Design the sprung pawl that a bender's hand lever uses to push a toothed bar. All sizes are from the lever's pivot pin, which is 5 mm thick and passes through your part. The pawl slides in a reamed 10 mm socket in the lever; the socket's axis runs through the pin, and its floor is 18 mm below. At rest the axis leans back 25°, and a squeeze turns it 22° forward. The bar's teeth point down: crests 10 mm above the pin, roots 11.3 mm, pitch 2.5 mm, driven flanks 10° from upright, ramps at 40°. Push is 3 kN in a hard bend, 4.1 kN if the tube jams. As the lever returns, the pawl must sink and click over a tooth. A coil spring 4.5 mm in diameter, about 11.5 mm long when fitted, lifts it from the socket's floor. Greased; 8,000 a year.

The socket is round, so the pawl is a plunger turned from 42CrMo4, 9.9 mm in diameter and 25 mm long, then milled and hardened.

The lever turns 22° in a squeeze, so a flat face would ride on its edge. The face is a crown of 2.5 mm radius that rolls on the flank. A throat of 3 mm radius below it suits a ball mill, and a 0.5 mm land thickens the tip. I estimate about 1,440 MPa in the throat at 4.1 kN, against a yield of about 1,550: a thin margin, to be tested.

The pin passes through a slot 5.8 mm wide, 0.4 mm clear on each side, so the socket takes the side thrust and not the pin. The slot lets the plunger sink 2.8 mm, enough to pass a 1.3 mm tooth, and keeps it from flying out. A 5 mm bore from below holds the spring.

The model, in FreeCAD:

```python
"""Drive pawl. Origin: the lever's pin, with the plunger right out; +z runs up the socket's leaning axis, +x forward"""

import FreeCAD as App
import Part
from FreeCAD import Vector
from math import cos, radians, sin

RAMP = 40
PIN_D = 5
PLUNGER_D, PLUNGER_TIP, PLUNGER_FOOT, LAND = 9.9, 11, -14, 0.5
CROWN_R, CROWN_AHEAD, CROWN_FROM, CROWN_TO, THROAT_R = 2.5, 0.15, 12, -15, 3  # the drive pawl's face, centred ahead of its axis and between two angles, and the hollow under it
PIN_SLOT, SINK = 5.8, 2  # wide enough that the socket, not the pin, takes the plunger's thrust
SPRING_BORE, SPRING_SEAT = 5, -6


def leaned(u, w, angle):
    """An offset, u along x and w along z, turned by an angle in degrees from x toward z."""
    a = radians(angle)
    return Vector(u * cos(a) - w * sin(a), 0, u * sin(a) + w * cos(a))


def drilled(d, depth):
    """A blind hole with the drill's point."""
    point = Part.makeCone(d / 2, 0, 0.3 * d, Vector(0, 0, depth))
    return Part.makeCylinder(d / 2, depth).fuse(point)


def across(wire):
    """A prism on an outline in the xz plane, reaching well past the plunger on both sides."""
    face = Part.Face(wire).translated(Vector(0, -PLUNGER_D, 0))
    return face.extrude(Vector(0, 2 * PLUNGER_D, 0))


def drive_tooth():
    """The drive pawl's tooth from front to back: the throat's bottom, the crown's foot, centre and tip, the land's end, and the back's foot"""
    crown = Vector(CROWN_AHEAD, 0, PLUNGER_TIP - CROWN_R * sin(radians(CROWN_FROM)))
    tip, foot, throat = (crown + leaned(r, 0, angle) for r, angle in ((CROWN_R, CROWN_FROM), (CROWN_R, CROWN_TO), (CROWN_R + THROAT_R, CROWN_TO)))
    land = tip - Vector(LAND, 0, 0)
    return throat - Vector(0, 0, THROAT_R), foot, crown, tip, land, land - leaned(PLUNGER_D, 0, RAMP)


bottom, foot, crown, tip, land, back = drive_tooth()

throat_mid = bottom + Vector(0, 0, THROAT_R) + leaned(THROAT_R, 0, (CROWN_TO + 180 + 270) / 2)
crown_mid = crown + leaned(CROWN_R, 0, (CROWN_FROM + CROWN_TO) / 2)
profile = across(Part.Wire([
    Part.Arc(bottom, throat_mid, foot).toShape(),
    Part.Arc(foot, crown_mid, tip).toShape(),
    Part.makePolygon([
        tip,
        land,
        back,
        Vector(back.x, 0, PLUNGER_FOOT),
        Vector(bottom.x, 0, PLUNGER_FOOT),
        bottom,
    ]),
]))

r = PIN_SLOT / 2
low = (PIN_SLOT - PIN_D) / 2
high = low + SINK
pin_slot = across(Part.Wire([
    Part.Arc(Vector(-r, 0, low), Vector(0, 0, low - r), Vector(r, 0, low)).toShape(),
    Part.LineSegment(Vector(r, 0, low), Vector(r, 0, high)).toShape(),
    Part.Arc(Vector(r, 0, high), Vector(0, 0, high + r), Vector(-r, 0, high)).toShape(),
    Part.LineSegment(Vector(-r, 0, high), Vector(-r, 0, low)).toShape(),
]))

plunger = Part.makeCylinder(PLUNGER_D / 2, PLUNGER_TIP - PLUNGER_FOOT, Vector(0, 0, PLUNGER_FOOT))
foot_edges = [e for e in plunger.Edges if e.BoundBox.ZMax < PLUNGER_FOOT + 0.1]
pawl = plunger.makeChamfer(0.5, foot_edges)
pawl = pawl.common(profile)
pawl = pawl.cut(pin_slot)
pawl = pawl.cut(drilled(SPRING_BORE, SPRING_SEAT - PLUNGER_FOOT).translated(Vector(0, 0, PLUNGER_FOOT)))

result = pawl
Part.show(result)
```
